Dust must be kept out of a plug's wiring space where a round cord of 8.3 to 18.3 mm passes through a 21 mm hole in the housing's floor. Round the hole stand two concentric rings, 4 mm high and 1.4 mm thick, with a groove between them 1.7 mm wide and 27 mm in mean diameter, and the outer ring has two gaps of 35° each; the part has to hold there without fasteners, be replaceable by hand, and suit any cord in the range without a choice of sizes. It sees warm, dry air and no water pressure, and 200,000 are needed a year.

One seal for a cord range of more than two to one has to stretch, so it is EPDM, compression moulded. A flat diaphragm, 0.9 mm thick, has a 7.5 mm hole that even 8.3 mm cord fills.

On 18.3 mm cord that hole would stretch to 2.4 times its size. Two V grooves, 0.55 mm deep, therefore let rings tear out at 10.5 and 14 mm. Tearing them for cord from 11.5 and from 15 mm keeps the stretch to about half.

The rim is 2.2 mm wide and goes 2.6 mm into the groove. The groove squeezes it by about a fifth, and its 24.6 mm inside is stretched 3% over the inner ring, so it holds by itself and pulls out by hand. In the outer ring's two gaps nothing squeezes the rim, and only its stretch presses it on the inner ring, which has no gap. Its lower edges are bevelled by 0.5 mm to start it. Nothing is undercut.

The part in OpenSCAD (millimetres):

```openscad
// Dust seal. A diaphragm with two tear-out rings, so that no cord stretches its hole by much more than half, and a rim that is pushed into the gland.

$fn = 96;
eps = 0.01;

lead_in = 0.5;

seal_d = 29;
seal_rim = 2.2;
seal_h = 2.6;
seal_t = 0.9;
seal_hole = 7.5;

tear_rings = [10.5, 14];  // torn out for cord from 11.5 and from 15
tear_w = 0.8;
tear_h = 0.55;

module rim_profile() {
    r_out = seal_d / 2;
    r_in = r_out - seal_rim;
    polygon([
        [r_in + lead_in, -seal_h],
        [r_out - lead_in, -seal_h],
        [r_out, -seal_h + lead_in],
        [r_out, seal_t],
        [r_in, seal_t],
        [r_in, -seal_h + lead_in]
    ]);
}

module diaphragm_profile() {
    translate([seal_hole / 2, 0])
        square([(seal_d - seal_hole) / 2, seal_t]);
}

module groove_profile(ring) {
    translate([ring / 2, 0])
        polygon([
            [-tear_w / 2, -eps],
            [tear_w / 2, -eps],
            [tear_w / 2, 0],
            [0, tear_h],
            [-tear_w / 2, 0]
        ]);
}

rotate_extrude()
    difference() {
        union() {
            rim_profile();
            diaphragm_profile();
        }
        for (ring = tear_rings)
            groove_profile(ring);
    }
```
